This door closes the control cabinet of a robot cell. The cabinet's front is 500 x 500 mm. Positions are from the door's centre, seen from outside, x to the right and z up.

- Two weld-on hinges at x 242, z ±160, with their pivot 7 mm behind the door's outer face.
- Two quarter-turn locks, 22 mm, at x -205, z ±145.
- Two pilot lamps, 22 mm, at x ±160, z 88.
- A snap-in filter fan for a 92 mm square cut-out, at x -110, z -155.
- A foam frame, 460 x 466 mm outside and 20 mm thick, with its centre at x -5, z 0 to clear the hinges, is stuck to the inner face and pressed against the cabinet's front, 17 mm behind the door's outer face.
- An earth stud is welded inside.
- Dusty hall, opened for service. 60 a year.

The foam pushes back along its whole frame while only two locks and two hinges hold the door, so the sheet must not bow between them. I use 1.5 mm DC01 and bend all four edges back into a rim 11 mm deep. The rim stiffens the door for the price of four bends and hides the cut edges. It ends 6 mm short of the cabinet's front, so the foam makes contact first. Between door and cabinet 15.5 mm remain, which squeezes the 20 mm foam by 4.5 mm.

One blank gives the whole door. The rims stop 3.75 mm short of each corner, so neighbouring bends don't collide, and the corners stay open because the seal lies further in.

Every opening is laser-cut in the flat: four round holes of 22.5 mm for locks and lamps, and a 92.4 mm square for the fan. Mild steel takes the welded hinges and stud before powder coating.

The model, in CadQuery:

```python
"""Cabinet door, where it hangs in the cell: z = 0 is the floor, the door's centre lies at x 0, z 705, and its outer face at y -400 looks toward -y."""

import cadquery as cq

CABINET = dict(wide=500, high=500, bottom=455, thick=1.5)
DOOR = dict(face=-400, deep=11, locks=[(-205, 850), (-205, 560)], lamps=[(-160, 793), (160, 793)], vent=(-110, 550), hole=22.5)
VENT = dict(cut=92)

Z_CABINET = CABINET["bottom"] + CABINET["high"] / 2
HALF_CABINET, SHEET = CABINET["wide"] / 2, CABINET["thick"]


def bent_section(plane, half, deep, thick):
    """Sheet with two square bends, its outer face on the plane's x axis; the inside radius is 1.5 thicknesses."""
    bend = 2.5 * thick
    return (
        cq.Workplane(plane, origin=(0, DOOR["face"], Z_CABINET))
        .moveTo(-half, deep)
        .lineTo(-half, bend)
        .tangentArcPoint((-half + bend, 0), relative=False)
        .lineTo(half - bend, 0)
        .tangentArcPoint((half, bend), relative=False)
        .lineTo(half, deep)
        .lineTo(half - thick, deep)
        .lineTo(half - thick, bend)
        .tangentArcPoint((half - bend, thick), relative=False)
        .lineTo(-half + bend, thick)
        .tangentArcPoint((-half + thick, bend), relative=False)
        .lineTo(-half + thick, deep)
        .close()
    )


def on_door(places):
    return cq.Workplane("XZ", origin=(0, DOOR["face"], 0)).pushPoints(places)


x, z, bend = HALF_CABINET, CABINET["high"] / 2, 2.5 * SHEET
sides = bent_section("XY", x, DOOR["deep"], SHEET).extrude(z - bend, both=True)
top_and_bottom = bent_section("ZY", z, DOOR["deep"], SHEET).extrude(x - bend, both=True)

holes = on_door(DOOR["locks"] + DOOR["lamps"]).circle(DOOR["hole"] / 2).extrude(-SHEET)
vent = (
    on_door([DOOR["vent"]])
    .rect(VENT["cut"] + 0.4, VENT["cut"] + 0.4)
    .extrude(-SHEET)
    .edges("|Y")
    .fillet(1)
)

result = sides.union(top_and_bottom).cut(holes).cut(vent)
```
